Under the lift plate of a pallet carrier hangs a gearmotor of about 8 kg, output shaft upward. It needs a carrier that can slide to tighten two belts. Datum: the shaft's axis and the plate's underside; y is forward, x across.

The gearbox's face lies 73 mm below the plate. It has a 50 mm pilot and four M6 threads on a 70 mm circle at 45 degrees. Two belt pinions, 66 mm over their flanges, sit on the shaft between 12 and 64 mm below the plate. Their belts leave to left and right, about 24 degrees forward of square.

Four M6 screws come down through the plate at x ±30, y 116 and -98 with the belts tight. From there the gearmotor must move 22 mm forward and 4 mm back. The belts pull forward with 450 N, and sideways with 1,000 N if one breaks. We build 40 vehicles a year.

The pinions sit between the gearbox and the plate, so the carrier has to reach round them and stay open to the sides. A top hat does that: a floor under the pinions, a wall ahead and one behind, and two feet against the plate. It is laser cut from 5 mm S235, bent and zinc plated.

The hat is 150 mm long outside, 73 mm deep and 96 mm wide. The belts leave through its open sides. The forward pull puts 225 N on each wall. Over 68 mm, held at both ends, that is 7.7 N m on 96 x 5 mm, or 19 MPa. The sideways pull runs along the walls, where they are stiff.

The feet have four slots, 6.6 mm wide with 26 mm of travel, centred at y ±107. That gives exactly the 22 and 4 mm. The floor has a 50.2 mm hole for the pilot and four clearance holes. Their screws need button heads, 3.3 mm high, because the lower pinion turns 4 mm above the floor and a cap head is 6 mm high.

The part in CadQuery (millimetres):

```python
"""Gearmotor cradle, drawn upside down: the feet lie on z = 0, the plate's underside, and the floor stands above them. The shaft's axis is z."""

import cadquery as cq

CLEAR = {3: 3.4, 4: 4.5, 5: 5.5, 6: 6.6, 8: 9, 10: 11}  # clearance holes, ISO 273
DECK_TOP = 275
DECK_T = 3
DECK_Z = DECK_TOP - DECK_T
PLATE_T = 8
PLATE_Z = DECK_Z - PLATE_T
LIFT_PILOT = 50
LIFT_PCD = 70
CRADLE_Z, CRADLE_T, CRADLE_W, CRADLE_SPAN, CRADLE_FOOT, CRADLE_HOLES = 191, 5, 96, 150, 54, (60, 214)
CRADLE_TRAVEL = 26


def hat_section(span, height, foot, t, plane):
    """A top hat with its feet on 0; span and height are its outside sizes."""
    x = span / 2
    return (
        cq.Workplane(plane)
        .moveTo(0, height)
        .lineTo(x - 2 * t, height)
        .tangentArcPoint((x, height - 2 * t), relative=False)
        .lineTo(x, 2 * t)
        .tangentArcPoint((x + t, t), relative=False)
        .lineTo(x + foot, t)
        .lineTo(x + foot, 0)
        .lineTo(x + t, 0)
        .tangentArcPoint((x - t, 2 * t), relative=False)
        .lineTo(x - t, height - 2 * t)
        .tangentArcPoint((x - 2 * t, height - t), relative=False)
        .lineTo(0, height - t)
        .mirrorY()
    )


depth = PLATE_Z - CRADLE_Z
cradle = (
    hat_section(CRADLE_SPAN, depth, CRADLE_FOOT, CRADLE_T, "YZ")
    .extrude(CRADLE_W / 2, both=True)
    .copyWorkplane(cq.Workplane("XY"))
    .circle(LIFT_PILOT / 2 + 0.1)
    .polarArray(LIFT_PCD / 2, 45, 360, 4)
    .circle(CLEAR[6] / 2)
    .rarray(*CRADLE_HOLES, 2, 2)  # slots to tighten the belts
    .slot2D(CRADLE_TRAVEL + CLEAR[6], CLEAR[6], 90)
    .cutBlind(depth)
)

result = cradle
```
